- Holds a servo's mounting lug 5 mm off a flat aluminium post, so that the servo's gear lines up with its mate. One goes under each lug; 2 a year.
- Datum: the edge of the post's window, through which the servo's top passes; distances go away from the window.
- Post: 25.4 mm wide.
- Lug: 20 mm wide, ends at 6.8 mm, with two 4.4 mm holes at 4.3 mm, 10 mm apart.
- One lug is held by two M4 screws. The other is held by two ties, 2.5 × 1 mm, which run through the holes and round the lug's end.
- Load: the clamping force, plus about 30 N sideways at the screwed lug when the servo stalls (0.39 N m at its gear's pitch radius of 13 mm).
- The gap must not creep or give, because the gear mesh depends on it.

The gap has to stay at 5 mm under clamping, so a hard plastic is needed instead of foam or a bead of glue. ABS sheet of that thickness gives the size directly, and the rest is a flat outline to mill with a 4 mm cutter. It must not go on the laser: ABS this thick melts and can catch fire there, and its fumes contain hydrogen cyanide.

The block is as wide as the post, 25.4 mm, so its ends can be lined up by eye when it is glued. It reaches 7.4 mm from the window, 0.6 mm past the lug's end.

Round holes of 4.5 mm would leave only 0.85 mm of plastic at the outer edge. I open them into slots instead. About 2 mm remains on the window side and 5.5 mm between the slots. The same slots pass the M4 screws at one lug and the ties at the other, so one shape serves both.

The part in FreeCAD (millimetres):

```python
"""Packing block."""

import FreeCAD as App
import Part
from FreeCAD import Vector

M4_CLEAR = 4.5
SERVO_L = 40.4
LUG_PITCH_X, LUG_PITCH_Y = 49.5, 10
WINDOW_L = SERVO_L + 0.5
UPRIGHT_W = 25.4
BLOCK_T, BLOCK_H = 5, 7.4
BLOCK_SLOT_Y = LUG_PITCH_X / 2 - WINDOW_L / 2

block = Part.makeBox(UPRIGHT_W, BLOCK_H, BLOCK_T, Vector(-UPRIGHT_W / 2, 0, 0))

# U-shaped slots, open at the +y edge
r = M4_CLEAR / 2
for s in (-1, 1):
    x = s * LUG_PITCH_Y / 2
    left = Vector(x - r, BLOCK_SLOT_Y, 0)
    right = Vector(x + r, BLOCK_SLOT_Y, 0)
    top_left = left + Vector(0, BLOCK_H, 0)
    top_right = right + Vector(0, BLOCK_H, 0)
    outline = Part.Wire([
        Part.Arc(left, Vector(x, BLOCK_SLOT_Y - r, 0), right).toShape(),
        Part.LineSegment(right, top_right).toShape(),
        Part.LineSegment(top_right, top_left).toShape(),
        Part.LineSegment(top_left, left).toShape(),
    ])
    block = block.cut(Part.Face(outline).extrude(Vector(0, 0, BLOCK_T)))

result = block
Part.show(result)
```
